At the far end of a pump's air hose we need a fitting that takes all the pump's tips and also fits small boat valves directly. Measure from the edge of the hose's cuff, outwards.

- Hose: plain cuff, 19.7 mm bore, 23.5 mm outside, 28 mm deep.
- Nozzles: a tapered shank, 14 mm at its flange and 12.7 mm at its end, 22 mm long, which should wedge inside about 4 mm before the flange lands.
- Adapters: sleeves that push over the outside. Their bore is 16.8 mm at the foot and 15.4 mm at 9 mm depth.
- Boat valves with bores of 16 to 17.2 mm, with no adapter.
- A tether's ring, 21 mm bore, 26.5 mm outside and 2 mm thick, must hang loosely beside the cuff and never come off. It is put on before the hose.

Air is at 0.3 bar in use, 1 bar at proof. Tips are changed by hand, often wet. 50,000 a year.

Everything here holds by friction, so the tapers matter most. I mould the part in polypropylene and part the mould at the flange, which leaves no seam on the nose to leak. Behind the flange two slides shape the neck and tail and open sideways, as the neck is 2 mm slimmer than the tail and would lock in a mould that only draws endwise.

The nose runs from 17.4 mm at its root to 15.5 mm at its tip over 13 mm. That one taper wedges in the small boat valves and also seats the adapters. Inside, the mouth is 13.7 mm and narrows at the shank's own 6%, so a nozzle grips along its length. The nose's wall is then only 0.9 mm at the tip, its weak spot if it is stepped on.

Behind the nose is a flange 23.5 mm across, then a neck 18 mm in diameter and 13 mm long. The ring passes over the tail, drops onto the neck, and is trapped once the cuff is on.

The tail is 20 mm, 26 mm long, with two barbs of 0.3 mm that stretch the cuff. The ring's 21 mm bore clears them.

The model, in CadQuery:

```python
"""Outlet coupling. Nozzles plug into its nose, and adapters push over it."""

import cadquery as cq

WALL = 2.5
TIGHT = 0.08  # interference of plugs and tapers when pushed home
FITTING_D = 20
TAIL_L, TAIL_WALL, BARB, BARBS_AT = 26, 2, 0.3, (9, 18)
NECK_WAIST_D, NECK_L, FLANGE_D = 18, 13, 23.5
NOSE_D, NOSE_FROM, NOSE_TIP = 15.5, 16, 29
NOSE_SLOPE = 0.075  # the bare nose wedges in valves of 15.5 to 17.5 mm
SLOPE, STAND_OFF = 0.03, 4  # the nozzles wedge on a 6% taper, short of their stops
SHANK_D = 14
SHANK_L = 22
WAIST_Z = NOSE_TIP - SHANK_L


def turned(*points):
    """Revolves an outline of (radius, z) about Z."""
    return cq.Workplane("XZ").polyline(points).close().revolve(360, (0, 0, 0), (0, 1, 0))


def hose_tail(z, way):  # outline of a barbed tail, from the cuff's edge at z to its tip
    r = FITTING_D / 2
    barbs = [point for at in BARBS_AT for point in ((r, at), (r + BARB, at + BARB), (r, at + 5))]
    return [(radius, z + way * along) for radius, along in ((r, 0), *barbs, (r - 0.6, TAIL_L))]


bore, neck, mouth = FITTING_D / 2 - TAIL_WALL, NECK_WAIST_D / 2, (SHANK_D - TIGHT) / 2 - SLOPE * STAND_OFF
nose, root = NOSE_D / 2, NOSE_D / 2 + NOSE_SLOPE * (NOSE_TIP - NOSE_FROM)
coupling = turned(
    *hose_tail(0, -1)[::-1], (neck, 0), (neck, NECK_L), (FLANGE_D / 2, NECK_L), (FLANGE_D / 2, NECK_L + WALL), (root + 0.6, NECK_L + WALL),
    (root, NOSE_FROM), (nose, NOSE_TIP), (mouth, NOSE_TIP), (mouth - SLOPE * (NOSE_TIP - WAIST_Z), WAIST_Z),
    (neck - TAIL_WALL - 0.3, 0), (bore - 0.5, -4), (bore, -TAIL_L),
)

result = coupling
```
